- Holds two proximity sensors that end a lift's travel at top and bottom.
- Datum: the underside of a fixed aluminium beam for height; the lift's axis for distance outward.
- The beam has M4 threads 197 mm out, 14 mm either side of the middle. It ends 210 mm out.
- A carriage with a straight edge 165 mm out rises and falls past the bracket. The edge is free for 58 mm either side of the middle.
- Sensors: M8 x 1, 36 mm long, with nuts 13 mm across flats. They point at the edge from 1.2 mm away, 12 and 74 mm below the beam.
- Load: the sensors' own weight and the vehicle's shaking.
- Some grease about.
- One per vehicle, 200 a year.

Both sensors look the same way at one edge, so a single hanging web can hold them. Their spacing is then cut into the part and needs no setting.

The bracket is 2 mm galvanised sheet, laser-cut and folded once, and needs no paint. The web is 44 mm wide and its front face is 178 mm out, 13 mm clear of the moving edge. The sensors' threads bridge that distance, and a nut on each side of the web sets the 1.2 mm gap.

The 8.4 mm holes lie 12 and 74 mm below the beam. At 12 mm, the upper nut just clears the inside of the bend. The web ends 12 mm below the lower hole. The flange runs outward to 207 mm, inside the beam's edge, and two M4 screws hold it from below.

The part in CadQuery (millimetres):

```python
"""Limit bracket."""

import cadquery as cq

CLEAR = {3: 3.4, 4: 4.5, 5: 5.5, 6: 6.6, 8: 9}
SHEET = 2
DECK_Z = 294
FOLD = 2  # inside radius of the 2 mm sheet
RISE = 15
DROP = 35
CARRIAGE_Z = 243
CARRIAGE_T = 12
CARRIAGE_TOP = CARRIAGE_Z + CARRIAGE_T
BEAM_T = 12
BEAM_Y1 = 210
BEAM_Z = DECK_Z - BEAM_T
LIMIT_Y = 178
LIMIT_W = 44
LIMIT_SCREWS = [(-14, 197), (14, 197)]
LIMIT_Z = [CARRIAGE_TOP + RISE, CARRIAGE_Z - DROP]  # each trips as the carriage's leading edge reaches its middle

end = BEAM_Y1 - 3
foot = LIMIT_Z[1] - BEAM_Z - 12
inside = LIMIT_Y + SHEET

result = (
    cq.Workplane("YZ")
    .polyline([(LIMIT_Y, 0), (end, 0), (end, -SHEET), (inside, -SHEET), (inside, foot), (LIMIT_Y, foot)])
    .close()
    .extrude(LIMIT_W / 2, both=True)
    .edges(cq.selectors.NearestToPointSelector((0, inside, -SHEET)))
    .fillet(FOLD)
    .edges(cq.selectors.NearestToPointSelector((0, LIMIT_Y, 0)))
    .fillet(FOLD + SHEET)
    .copyWorkplane(cq.Workplane("XY"))
    .pushPoints(LIMIT_SCREWS)
    .hole(CLEAR[4], SHEET)
    .copyWorkplane(cq.Workplane("XZ", origin=(0, LIMIT_Y, 0)))
    .pushPoints([(0, z - BEAM_Z) for z in LIMIT_Z])
    .hole(8.4, SHEET)
)
```
